Right half of one pole's housing, indoor fuse switch, 690 V, 160 A; 80,000 a year. The left half meets it at the pole's middle plane; pitch is 36 mm. Sizes in mm: depth from back plate / height from shaft, alike above and below.

- Crank journal: 14, at 36/0
- Contact carrier: 9 deep, 20 wide, slides along depth 36
- Link pins, 4 x 30: the outer slides along depth 36, the inner circles the shaft at radius 12.5
- Terminal, 20 x 2.5: back face 22.5, foot underside 51, M8 nut at 70
- Fuse tail, 20 x 2.5: front face 65, foot underside 51
- Arc splitters, 9 x 20 x 1.2: from depths 15 and 48, at 42.6, 45.4, 48.2
- M5 clamp rods: 52.5/36, in the left half's 8 mm tubes, 12 long
- Neighbour's 6.2 mm sockets: 36/27
- Cover ears, slot 2.4: 97/52.5, below
- Barb of the cover's latch, 12 wide: catches at 102.4/54.5, above
- Fuse body: 30 wide, in front of 65
- M5 wall screws between poles: 46.5 high

Arc gas must leave toward the back plate.

Bars, nut and splitters have to go in from the side, so their slots open at the seam. PA6-GF30 V0 insulates and resists flame, and 80,000 a year pays for an injection mould.

With 2.5 mm walls, an 18 mm half width leaves 15.5 mm inside, or a 31 mm bay for the 30 mm fuse. The ends narrow to 12.7 mm, so 36 - 25.4 = 10.6 mm stays free between poles for the slotted feet. Each slot is open on one side, and the neighbour closes it.

Ribs begin 7.8 mm from the seam and hold 2.2 mm of each bar's edge. The rod bores widen to 8.2 mm over the left half's tubes; the 12 mm overlap lengthens the creepage path to the rods. Ports in the chamber's back wall let arc gas out behind the rear splitters. The cover's pivots have flats 2.8 mm apart, so its 2.4 mm slots must snap over them.

The model, in CadQuery:

```python
"""Pole right."""

from math import radians, sqrt, tan
import cadquery as cq

PITCH = 36
HEIGHT = 162
WALL, DRAFT, COVE = 2.5, 1, 1
SIDE, NECK = PITCH / 2, 12.7  # half widths of a pole at its middle and at its ends
FOOT, BACK, FLOOR, FRONT = 5, 10.5, 65, 105  # depths: flanks, back of the chamber, floor and rim of the fuse bay
WAIST, SHOULDER, ROOF, TOWER = 18.5, 41, 57, 77.5  # heights of the steps in a pole
TOWER_STEP, TOWER_FACE = 16.5, 24.5  # the terminal stands proud of this face, so that a lug lies on copper alone
DECK, DECK_GROOVES = 56.5, (35.5, 41.5)  # the low part of the roof, before the terminal
LAND, LAND_X, LAND_END = 59, 50, 86  # its raised part; the lower one ends short of the open cover
NOTCH_XS, NOTCH_W, NOTCH_Z = (55, 71.5, 81.5), 4, 7.3  # notches in its sides, for a terminal shroud
KEYHOLE_X, KEYHOLE_D, KEYHOLE_END = 97.5, 5.4, 84
SHAFT_X = 36
ROD_X = 52.5
ROD_Y = 36
ROD_D = 5
TUBE_L = 12  # a tube round each rod reaches so far over the seam, for creepage
SPIGOT_Y, SPIGOT_D = 27, 6
FIXING_Y, FIXING_SLOT, FIXING_RIM, FIXING_T = 46.5, 5.5, 3, 3.5  # feet between the poles, for M5 screws from the front
EXHAUST_YS = (24, 30), (41.5, 50)  # ports from the switch chamber to the cooling pocket behind it
BULKHEAD = 55  # shuts the switch chamber over the tail
PAD = 7.8  # guides and seats begin this far from the seam
NUTS = {5: (8, 4.7), 8: (13, 6.8)}  # ISO 4032: across flats, height
BAR_T = 2.5
BAR_R = 2
TERMINAL_X = 22.5
TERMINAL_TOP = 78.2
BOLT_Y = 70
BOLT_FLOOR = 8  # the pocket takes an M8 x 20, and keeps it this far from the back plate
CONTACT_Y = 51
SPLITTER_X, SPLITTER_L, SPLITTER_T, SPLITTER_YS = 21, 9, 1.2, (42.6, 45.4, 48.2)  # a stack to each side of the bridges
CLIP_Y = 28.25
FLOOR_END = CLIP_Y - 0.25
JOURNAL_D = 14
TRACK = 4.7
CARRIER_T = 9
PIVOT_X = 97
PIVOT_Y = 52.5
PIVOT_D = 4.5
PIVOT_FLATS = 2.8
EAR_T = 1.8
BARB_X = 102.4


def span(x0, x1, y0, y1):
    """A rectangle between four sizes."""
    return [(x0, x1, y0, y1)]


def twin(x0, x1, y0, y1):
    """The same, above and below the middle."""
    return span(x0, x1, y0, y1) + span(x0, x1, -y1, -y0)


def both(x, y):
    return [(x, y), (x, -y)]


def block(spans, z0, z1, lean=DRAFT):
    """Rectangles that have their sizes at z0 and narrow toward z1."""
    blocks = cq.Workplane()
    for x0, x1, y0, y1 in spans:
        blocks = (
            blocks.moveTo((x0 + x1) / 2, (y0 + y1) / 2)
            .rect(x1 - x0, y1 - y0)
            .extrude(abs(z1 - z0), taper=lean)
        )
    if z1 < z0:
        blocks = blocks.mirror("XY")
    return blocks.translate((0, 0, z0))


def flare(spans, z0, z1, lean=DRAFT):
    """Rectangles that widen from z0 to z1: a rib seen from its crest, a pocket from its floor."""
    grow = abs(z1 - z0) * tan(radians(lean))
    wide = [(x0 - grow, x1 + grow, y0 - grow, y1 + grow) for x0, x1, y0, y1 in spans]
    return block(wide, z1, z0, lean)


def post(points, d, z0, z1, lean=DRAFT):
    """A round boss or cored hole that has the diameter d at z0 and narrows toward z1."""
    height = abs(z1 - z0)
    cone = cq.Solid.makeCone(
        d / 2, d / 2 - height * tan(radians(lean)), height, cq.Vector(0, 0, z0), cq.Vector(0, 0, z1 - z0)
    )
    return cq.Workplane().pushPoints(points).eachpoint(lambda loc: cone.moved(loc))


def pocket(x0, x1, half, depth):
    """The room in a half shell, rounded where its walls meet its floor."""
    return block(span(x0, x1, -half, half), 0, depth).faces(">Z").edges().fillet(COVE)


def pole_body():
    """The outside of a left pole half, solid."""
    flank = (
        cq.Sketch()
        .polygon([
            (FOOT, -SHOULDER), (FRONT, -SHOULDER), (FRONT, -9), (100, -5), (72, -5),
            (72, 5), (100, 5), (FRONT, 9), (FRONT, SHOULDER), (FOOT, SHOULDER),
            (FOOT, WAIST), (BACK, WAIST), (BACK, -WAIST), (FOOT, -WAIST), (FOOT, -SHOULDER),
        ])
        .vertices(">>X[-2] or >>X[-3]")
        .fillet(1.5)
    )
    upper = (
        cq.Sketch()
        .polygon([
            (0, WAIST), (FRONT, WAIST),
            (FRONT, SHOULDER), (85, SHOULDER), (85, 47), (FRONT, 47),  # air slot
            (FRONT, LAND), (LAND_X, LAND), (LAND_X, DECK), (TOWER_FACE, DECK),
            (TOWER_FACE, HEIGHT / 2), (TOWER_STEP, HEIGHT / 2), (TOWER_STEP, TOWER), (0, TOWER), (0, WAIST),
        ])
        .vertices(">Y")
        .fillet(0.8)
    )
    lower = (
        cq.Sketch()
        .polygon([
            (0, -TOWER), (TOWER_STEP, -TOWER), (TOWER_STEP, -HEIGHT / 2), (TOWER_FACE, -HEIGHT / 2),
            (TOWER_FACE, -DECK), (LAND_X, -DECK), (LAND_X, -LAND), (LAND_END, -LAND), (LAND_END, -ROOF),
            (FRONT, -ROOF), (FRONT, -47), (85, -47), (85, -SHOULDER), (FRONT, -SHOULDER),  # air slot
            (FRONT, -WAIST), (0, -WAIST), (0, -TOWER),
        ])
        .vertices(">X and >>Y[3]")  # the front corner of the roof
        .fillet(3.5)
        .reset()
        .vertices("<Y")
        .fillet(0.8)
    )
    body = cq.Workplane().placeSketch(flank).extrude(SIDE, taper=DRAFT)
    for neck in (upper, lower):
        body = body.union(cq.Workplane().placeSketch(neck).extrude(NECK, taper=DRAFT))

    notches = []
    for x in NOTCH_XS:
        notches += twin(x - NOTCH_W / 2, x + NOTCH_W / 2, DECK, LAND + 1)
    body = body.cut(flare(notches, NOTCH_Z, NOTCH_Z + NECK))

    # chamfers of the towers
    body = body.cut(
        cq.Workplane("YZ")
        .pushPoints([(TOWER, NECK), (-TOWER, NECK)])
        .polygon(4, 3.6 * sqrt(2))
        .extrude(TOWER_STEP - 0.5)
    )

    # grooves of the towers and below the front notch, dimples
    grooves = twin(NOTCH_XS[-1] - 1.5, NOTCH_XS[-1] + 1.5, DECK - 3, DECK)
    for x in (4.5, 11):
        grooves += twin(x, x + 2.5, SHOULDER + 1, TOWER)
    body = body.cut(block(grooves, NECK, NECK - 1, 0))
    body = body.cut(cq.Workplane(origin=(0, 0, NECK)).pushPoints(both(69, 47)).circle(2).extrude(-1))
    body = body.cut(post(both(69.5, 15), 8, SIDE, SIDE - 1.2, 15))

    # pivots: held out level, the cover snaps on over the flats of the lower one
    top = cq.Workplane(origin=(0, 0, NECK)).pushPoints(both(PIVOT_X, PIVOT_Y))
    flats = (
        cq.Workplane(origin=(0, 0, NECK))
        .pushPoints(both(PIVOT_X, PIVOT_Y))
        .rect(PIVOT_D + 1, PIVOT_FLATS)
        .extrude(EAR_T + 0.3)
    )
    return body.union(top.circle(PIVOT_D / 2).extrude(EAR_T + 0.3).intersect(flats))


def pole_room():
    """Wide between the flanks, narrow in the necks, and open to the front."""
    return pocket(BACK + WALL, FRONT + 5, SHOULDER - WALL, SIDE - WALL).union(
        pocket(BACK + WALL, FRONT + 5, ROOF - WALL, NECK - WALL)
    )


def pole_shell():
    """What both halves share."""
    inner, face, lane, mouth = ROOF - WALL, TERMINAL_X + BAR_T, CARRIER_T / 2 + 0.2, SPLITTER_X - SPLITTER_L
    body = pole_body()

    guides = []
    for x in (SHAFT_X - lane - 2, SHAFT_X + lane):  # guides of the carrier
        guides += twin(x, x + 2, 15.2, CONTACT_Y - 0.1)
    guides += twin(SHAFT_X + lane, FLOOR - 4, CONTACT_Y - 2.1, CONTACT_Y - 0.1)  # seats of the tail
    guides += twin(SHAFT_X + lane, SHAFT_X + 9, CONTACT_Y + BAR_T + 0.1, inner + 1)
    guides += twin(FLOOR + 0.2, FLOOR + 2.2, SHOULDER - 2, inner + 1)
    guides += twin(face + BAR_R + 0.2, SHAFT_X - lane, CONTACT_Y + BAR_T + 0.1, inner + 1)  # seats of the terminal
    guides += twin(TERMINAL_X - 2.1, TERMINAL_X - 0.1, CONTACT_Y - 1, inner + 1)
    guides += twin(BACK + 1, SHAFT_X - mouth + 1.6, SHOULDER - WALL + 0.1, CONTACT_Y - 0.1)  # combs for the splitters
    guides += twin(SHAFT_X + mouth - 1.6, FLOOR - 4, SHOULDER - WALL + 0.1, CONTACT_Y - 0.1)
    slots = []
    for x in (SHAFT_X - SPLITTER_X, SHAFT_X + mouth):
        for y in SPLITTER_YS:
            slots += twin(x - 0.2, x + SPLITTER_L + 0.2, y - SPLITTER_T / 2 - 0.1, y + SPLITTER_T / 2 + 0.1)
    # bearing, and the track of the link's outer pin
    track = twin(SHAFT_X - lane - 1, SHAFT_X - TRACK / 2, 15.2, SHOULDER - 2)
    track += twin(SHAFT_X + TRACK / 2, SHAFT_X + lane + 1, 15.2, SHOULDER - 2)
    ribs = (
        flare(guides, PAD, SIDE - 2)
        .cut(block(slots, PAD, SIDE - 2))
        .union(post([(SHAFT_X, 0)], JOURNAL_D + 2 * WALL, NECK - WALL, SIDE - WALL + 1, -DRAFT))
        .union(flare(track, NECK - WALL, SIDE - WALL + 1))
        .union(post(both(ROD_X, ROD_Y), 10.2, 0, SIDE - 1, -DRAFT / 2))  # tubes round the tie rods
        .intersect(body)
    )

    # switch chamber and fuse bay, the floor between them
    floor = span(FLOOR - WALL, FLOOR, -FLOOR_END, FLOOR_END)
    floor += twin(FLOOR - BAR_T - 2.7, FLOOR - BAR_T - 0.2, CLIP_Y - 3, CONTACT_Y - BAR_R - 0.2)
    floor += twin(FLOOR - BAR_T - 1, FLOOR - 1, CLIP_Y - 3, FLOOR_END)
    floor += span(FLOOR - 2 * WALL, FLOOR - 1, -23, -17)  # shuts the floor's slot against arc gas
    floor += twin(BULKHEAD, BULKHEAD + WALL, CONTACT_Y + BAR_T + 0.2, ROOF)
    roots = cq.selectors.BoxSelector((FLOOR - WALL - 1, -10, SIDE - WALL - 0.1), (FLOOR + 1, 10, SIDE))
    room = pole_room().cut(flare(floor, 0, SIDE)).edges(roots).fillet(COVE)

    shell = body.cut(room)
    shell = shell.cut(block(twin(FOOT + WALL, BACK, WAIST + WALL, SHOULDER - WALL), 0, SIDE - WALL))

    # the terminal's seat, room for its bolt, cored pockets, the slot in the floor
    cores = twin(TERMINAL_X - 0.25, face + 0.5, inner - 1.5, TERMINAL_TOP + 0.25)
    cores += twin(face - 1, face + BAR_R, inner - 1.5, inner)
    cores += twin(BOLT_FLOOR, face, BOLT_Y - 4.8, BOLT_Y + 4.8)
    cores += twin(WALL, BOLT_FLOOR - WALL, BOLT_Y - 4.8, BOLT_Y + 4.8)
    cores += twin(WALL, TERMINAL_X - WALL, ROOF, 61.5)
    cores += twin(WALL, BACK, WAIST + WALL, inner)
    cores += span(FLOOR - 3, FLOOR + 1, -21, -19)
    cores += twin(BULKHEAD + 2 * WALL, FLOOR - 0.5, inner - 1.5, LAND - WALL)
    cores += span(LAND_END, BARB_X + 0.2, inner - 1.5, LAND - WALL)  # the cover's barb catches in this one
    centring = twin(TERMINAL_X - NUTS[8][1], TERMINAL_X - 0.25, BOLT_Y - 1, BOLT_Y + 1)  # centres the nut
    shell = shell.cut(block(cores, 0, NECK - WALL).cut(flare(centring, 0, NECK - WALL)))

    # the lands are cored between their notches
    lands = twin(LAND_X + WALL, BULKHEAD, inner - 0.5, LAND - WALL)
    lands += span(BULKHEAD + WALL, LAND_END + 1, inner - 0.5, LAND - WALL)
    lands += span(BULKHEAD + WALL, LAND_END - WALL, WALL - LAND, 0.5 - inner)
    shell = shell.cut(block(lands, 0, NOTCH_Z - WALL))

    # a nick in the seam
    shell = shell.cut(block(twin(57, 61, LAND - 1, LAND + 1), 0, 0.8))

    # pocket of the M8 nut, grooves in the roof
    pockets = twin(TERMINAL_X - NUTS[8][1] - 0.25, TERMINAL_X, BOLT_Y - 6.7, BOLT_Y + 6.7)
    for x in DECK_GROOVES:
        pockets += twin(x - 1.5, x + 1.5, DECK - 0.7, DECK + 1)
    for y0, y1 in EXHAUST_YS:  # arc gas passes the splitters, cools in the pocket and leaves between the feet
        pockets += twin(BACK - 1, BACK + WALL + 1, y0, y1)
    pockets += twin(WALL + 1, BACK - 1, WAIST - 1, WAIST + WALL + 1)
    shell = shell.cut(block(pockets, 0, 7.7))

    shell = shell.union(ribs)
    shell = shell.cut(post([(SHAFT_X, 0)], JOURNAL_D + 0.5, PAD, SIDE, DRAFT / 2))

    # keyholes for a test probe
    keyhole = (
        cq.Workplane("XZ")
        .moveTo(KEYHOLE_X, 0)
        .circle(KEYHOLE_D / 2)
        .extrude(LAND + 1, both=True)
        .moveTo((KEYHOLE_END + KEYHOLE_X) / 2, 0)
        .rect(KEYHOLE_X - KEYHOLE_END, 2)
        .extrude(LAND + 1, both=True)
    )
    return shell.cut(keyhole)


# slotted feet, which the next pole closes
feet = twin(0.2, FIXING_T + 0.2, FIXING_Y - FIXING_SLOT / 2 - FIXING_RIM, FIXING_Y + FIXING_SLOT / 2 + FIXING_RIM)
slot = (
    cq.Workplane("YZ")
    .circle(FIXING_SLOT / 2)
    .extrude(FOOT - 0.5)
    .polyline([
        (-FIXING_SLOT / 2, 0), (-FIXING_SLOT / 2 - 0.1, -6), (FIXING_SLOT / 2 + 0.1, -6), (FIXING_SLOT / 2, 0),
    ])
    .close()
    .extrude(FOOT - 0.5)
)

half = (
    pole_shell()
    .mirror("XY")
    .cut(post(both(ROD_X, ROD_Y), 8.2, 0, -TUBE_L - 0.3, DRAFT / 2))
    .cut(post(both(ROD_X, ROD_Y), ROD_D + 0.5, -TUBE_L - 0.3, -SIDE, DRAFT / 2))
    .union(post(both(SHAFT_X, SPIGOT_Y), SPIGOT_D, -SIDE, -SIDE - 1.2, 5))
    .union(block(feet, 1.5 - NECK, NECK - PITCH + 0.3, DRAFT / 2))
    .cut(slot.translate((0, FIXING_Y, -SIDE)))
    .cut(slot.translate((0, -FIXING_Y, -SIDE)))
)

result = half
```
